- A television's degaussing coil has two loops on the back of the picture tube. Two bands, one each side of the neck, tie the loops together.
- Datum: the tube's axis for height; a plane across the tube, from which depth counts rearward.
- Loops: sleeved cable, diameter 8, crossing the band's plane 116 above and 116 below the axis, at depth 58.
- Between them the band must pass behind the glass, at depth 92 on the axis.
- The deflection yoke, radius 74, lies beside it; the band's middle plane is 88 from the axis.
- Fitted by hand without tools, over finished loops.
- The coil carries mains current: no metal, and no spread of flame.
- 400,000 a year.

Finished loops cannot be threaded through a ring, so each end is an open hook. Its bore is 8.1 mm and its mouth 7 mm: an 8 mm loop snaps in and stays.

That needs a plastic that flexes without cracking, insulates and resists flame. Polypropylene in a V0 grade does all three.

The strip between the hooks is 6 mm wide and 1.5 mm thick. It is moulded as an arc through depth 92 on the axis, so it clears the glass without being bent to shape. With 3 mm on each side of its middle plane, it passes 11 mm from the yoke.

The outline is the same through the whole width, so a two-part mould opens across it with no slides, even for the hooks. The gate lies halfway, and both hooks fill alike.

The part in CadQuery (millimetres):

```python
"""Coil band."""

import cadquery as cq

COIL_D = 8
COIL_Y = -58
COIL_Z = 116
BAND_Y = -92
BAND_T = 1.5

COILS = [(COIL_Y, COIL_Z), (COIL_Y, -COIL_Z)]

# centre line of the band: an arc from coil to coil through (BAND_Y, 0)
end_y = COIL_Y - 4.8
sagitta = end_y - BAND_Y
band_r = (COIL_Z**2 + sagitta**2) / (2 * sagitta)
centre_y = BAND_Y + band_r


def band_end(r):
    """Upper end of the arc of radius r about the band's centre."""
    return (centre_y + (end_y - centre_y) * r / band_r, COIL_Z * r / band_r)


outer_y, outer_z = band_end(band_r + BAND_T / 2)
inner_y, inner_z = band_end(band_r - BAND_T / 2)

band = (
    cq.Workplane("YZ")
    .moveTo(outer_y, outer_z)
    .threePointArc((BAND_Y - BAND_T / 2, 0), (outer_y, -outer_z))
    .lineTo(inner_y, -inner_z)
    .threePointArc((BAND_Y + BAND_T / 2, 0), (inner_y, inner_z))
    .close()
    .extrude(3, both=True)
)

clips = cq.Workplane("YZ").pushPoints(COILS).circle(COIL_D / 2 + 1.6).extrude(3, both=True)
bores = cq.Workplane("YZ").pushPoints(COILS).circle(COIL_D / 2 + 0.05).extrude(3, both=True)
mouths = (
    cq.Workplane("YZ")
    .pushPoints([(y + COIL_D / 2, z) for y, z in COILS])
    .rect(COIL_D, COIL_D - 1)
    .extrude(3, both=True)
)

result = band.union(clips).cut(bores).cut(mouths)
```
